This lid closes a small gear case at the end of a vacuum robot's roller and steadies a gear pin. Datum: roller axis on the case's mounting face; x along the row of gears, z outward.

The case's rim is at z 12.3. Its outline wraps circles of radius 14.5 at x 0, 20 at x 15.05 and 14.5 at x 38.5, with a wall 1.8 thick. Bosses 4.8 across, for 2.2 screws, stand at (0, ±15) and (32, ±14).

The 2 mm pin at x 15.05 ends at z 13 and takes up to 22 N sideways. Its wheel, radius 17.2, reaches z 11.5 and should have little end play. The motor's pinion at x 38.5 reaches z 11.8. The robot's chassis begins at z 16.9, screw heads included. It must keep out hair and dust. 60,000 a year.

The room outside allows a plate of 2 mm: it ends at z 14.3, and a 1.8 mm screw head still clears the chassis. ABS, moulded in a plain two-plate mould, suits the light load. The outline follows the case, with ears over the two bosses at x 0; the two at x 32 lie within it.

Screws in 2.5 mm holes have 0.15 of play a side and go in last, so they cannot guide the cover onto the pin. A lip 1.5 deep therefore fits inside the case's wall. Its play is also 0.15, but it enters 0.2 before the pin does, and a 0.3 chamfer at the mouth of the pin's hole takes up that play. The lip stands only at the two ends. Beside the middle wheel its inner edge would lie at radius 17, and the teeth reach 17.2.

Round the pin, a boss 5 across reaches 0.6 inward. It stops 0.2 short of the wheel and lets the pin enter by 1.3. The hole is 2.05 and blind, so the pin slides in easily while no dust gets through; 0.9 of the plate remains outside it.

CAD program (build123d, mm):

```python
"""Roller gear cover."""

import math
from build123d import *

def sin(angle):
    return math.sin(math.radians(angle))


def cos(angle):
    return math.cos(math.radians(angle))


def tan(angle):
    return math.tan(math.radians(angle))


def polar(radius, angle, about=(0, 0)):
    return (about[0] + radius * cos(angle), about[1] + radius * sin(angle))


DRAFT = 1
THIN = 2
SMALL_CLEAR = 2.5
ROLLER_M = 0.7
ROLLER_TEETH = (20, 47, 11, 32)
ROLLER_MID = ROLLER_M * (ROLLER_TEETH[2] + ROLLER_TEETH[3]) / 2
ROLLER_MOTOR = ROLLER_MID + ROLLER_M * (ROLLER_TEETH[0] + ROLLER_TEETH[1]) / 2
ROLLER_CASE_DEPTH = 12.3
ROLLER_COVER_SCREWS = [(32, 14), (32, -14), (0, 15), (0, -15)]


def slab(x0, x1, y0, y1, r=0):
    with BuildSketch() as s:
        with Locations(((x0 + x1) / 2, (y0 + y1) / 2)):
            if r:
                RectangleRounded(abs(x1 - x0), abs(y1 - y0), r)
            else:
                Rectangle(abs(x1 - x0), abs(y1 - y0))
    return s.sketch


def discs(points, d):
    with BuildSketch() as s:
        with Locations(*points):
            Circle(d / 2)
    return s.sketch


def outline(*corners):
    """A polygon; a third number rounds that corner."""
    if sum(a[0] * b[1] - a[1] * b[0] for a, b in zip(corners, corners[1:] + corners[:1])) < 0:
        corners = corners[::-1]
    with BuildSketch() as s:
        Polygon(*[c[:2] for c in corners], align=None)
        for c in corners:
            if len(c) > 2:
                fillet(s.vertices().sort_by_distance((*c[:2], 0))[0], c[2])
    return s.sketch


def belt(*circles):
    """The hull of circles (x, radius) that stand in a row on the x axis."""
    leans = [math.degrees(math.acos((r0 - r1) / (x1 - x0))) for (x0, r0), (x1, r1) in zip(circles, circles[1:])]
    turns = [180, *leans, 0]
    with BuildSketch() as s:
        with BuildLine():
            for k, (x, r) in enumerate(circles):
                CenterArc((x, 0), r, turns[k + 1], turns[k] - turns[k + 1])
                if k:
                    Line(polar(circles[k - 1][1], turns[k], (circles[k - 1][0], 0)), polar(r, turns[k], (x, 0)))
            mirror(about=Plane.XZ)
        make_face()
    return s.sketch


def drafted(sketch, z0, z1, draft=DRAFT):
    """The faces of a sketch, or of a list of sketches, as solids from height z0 to z1, growing slimmer toward z1."""
    solids = []
    for face in [f for s in (sketch if isinstance(sketch, list) else [sketch]) for f in s.faces()]:
        face = face if face.normal_at().Z > 0 else -face
        way = (0, 0, abs(z1 - z0))
        solid = Solid.extrude_taper(face, way, draft) if draft else Solid.extrude(face, way)
        solids.append(Pos(0, 0, z0) * (solid if z1 > z0 else solid.mirror(Plane.XY)))
    return solids


def coved(solid, z0, z1, r):
    """The solid that stands on z0 and reaches to z1, with a fillet of radius r round its root."""
    if not r:
        return solid
    ground = Solid.make_box(999, 999, 2, Plane((-500, -500, z0 - 2 * (z1 > z0))))
    joined = solid.fuse(ground)
    roots = [edge for edge in joined.edges().filter_by_position(Axis.Z, z0 - 0.01, z0 + 0.01) if edge.length < 990]
    return joined.fillet(r, roots).cut(ground)


def boss(sketch, z0, z1, draft=DRAFT, on=Plane.XY, root=0):
    add([on * coved(s, z0, z1, root) for s in drafted(sketch, z0, z1, draft)])


def cones(points, d, z0, z1, draft):
    start = [Plane((*p, z0), x_dir=(1, 0, 0), z_dir=(0, 0, z1 - z0)) for p in points]
    h = abs(z1 - z0)
    return [Solid.make_cone(d / 2, d / 2 - h * tan(draft), h, s) if draft else Solid.make_cylinder(d / 2, h, s) for s in start]


def posts(points, d, z0, z1, draft=DRAFT, on=Plane.XY, root=0):
    add([on * coved(c, z0, z1, root) for c in cones(points, d, z0, z1, draft)])


def holes(points, d, z0, z1, draft=0, lead=0, on=Plane.XY):
    """Holes of diameter d at z0; lead is the chamfer at that mouth."""
    h, way = abs(z1 - z0), math.copysign(1, z1 - z0)
    mouth = [(d / 2 + lead, z0), (d / 2 - lead * tan(draft), z0 + way * lead)] if lead else [(d / 2, z0)]
    drill = turned((0, z0), *mouth, (d / 2 - h * tan(draft), z1), (0, z1))
    add([on * (Pos(*at) * drill) for at in points], mode=Mode.SUBTRACT)


def turned(*corners, arc=360, start=0, at=(0, 0)):
    """A profile (radius, z) revolved about an upright axis."""
    face = Plane.XZ * outline(*corners).face()
    return Pos(*at) * Rot(0, 0, start) * Solid.revolve(face, arc, Axis.Z)


def roller_case_plan(inset):
    return belt((0, 14.5 - inset), (ROLLER_MID, 20 - inset), (ROLLER_MOTOR, 14.5 - inset))


top = ROLLER_CASE_DEPTH + THIN
with BuildPart() as p:
    boss(roller_case_plan(0) + discs(ROLLER_COVER_SCREWS, 4.8), ROLLER_CASE_DEPTH, top, 0)
    boss((roller_case_plan(1.95) - roller_case_plan(3)) & (slab(-20, -7, -20, 20) + slab(ROLLER_MOTOR + 2, 70, -20, 20)), ROLLER_CASE_DEPTH, ROLLER_CASE_DEPTH - 1.5, 0)
    posts([(ROLLER_MID, 0)], 5, ROLLER_CASE_DEPTH, ROLLER_CASE_DEPTH - 0.6, 0)
    holes([(ROLLER_MID, 0)], 2.05, ROLLER_CASE_DEPTH - 0.6, top - 0.9, lead=0.3)
    holes(ROLLER_COVER_SCREWS, SMALL_CLEAR, ROLLER_CASE_DEPTH, top)

result = p.part
```
